Cross member at the front of a jib crane's box head; the boom bears down on it. Datum: the middle of the line on which the boom rests.

- Side plates: 12 mm thick, inner faces 210 mm either side of the datum.
- Top plate: 12 mm thick, meets the rear face with its upper side 4 mm below the datum.
- Boom: lower flange 127 mm wide, lying across the datum.
- A bracket under the boom is held to the front face by two M20 bolts, 38 mm either side and 45 mm below the datum.
- Load: 95 kN downward from the boom, passed to both side plates.
- Indoor use, 200 a year.

The plate works as a short, deep beam between the side plates. At 95 kN in the middle of a 420 mm span, the moment is 10 kN m. A section 225 mm high and 20 mm thick has a modulus of 169 cm³, which gives 59 MPa.

The height also provides weld length. Each end passes 47.5 kN to its side plate through an 8 mm fillet on the rear face, 209 mm long below the top plate, at about 40 MPa.

I laser-cut it from S355 as a plain rectangle. The 20 mm top edge carries the flange directly, and the 4 mm step down to the top plate keeps the boom off that thinner plate. Two 22 mm holes clear the bracket's M20 bolts, and they are wider than the plate is thick, which suits the laser.

CAD program (CadQuery, mm):

```python
"""Front plate."""

import cadquery as cq

BOOM_HOLE = 22  # for M20
CLEAT_HOLES = [(y, -45) for y in (-38, 38)]
HEAD_W = 444
HEAD_T = 12
INNER_W = HEAD_W - 2 * HEAD_T
BOX_H, CROSS_T = 225, 20  # the plate's height and thickness

result = (
    cq.Workplane("XY")
    .center(0, -BOX_H / 2)
    .rect(INNER_W, BOX_H)
    .center(0, BOX_H / 2)
    .pushPoints(CLEAT_HOLES)
    .circle(BOOM_HOLE / 2)
    .extrude(CROSS_T)
)
```
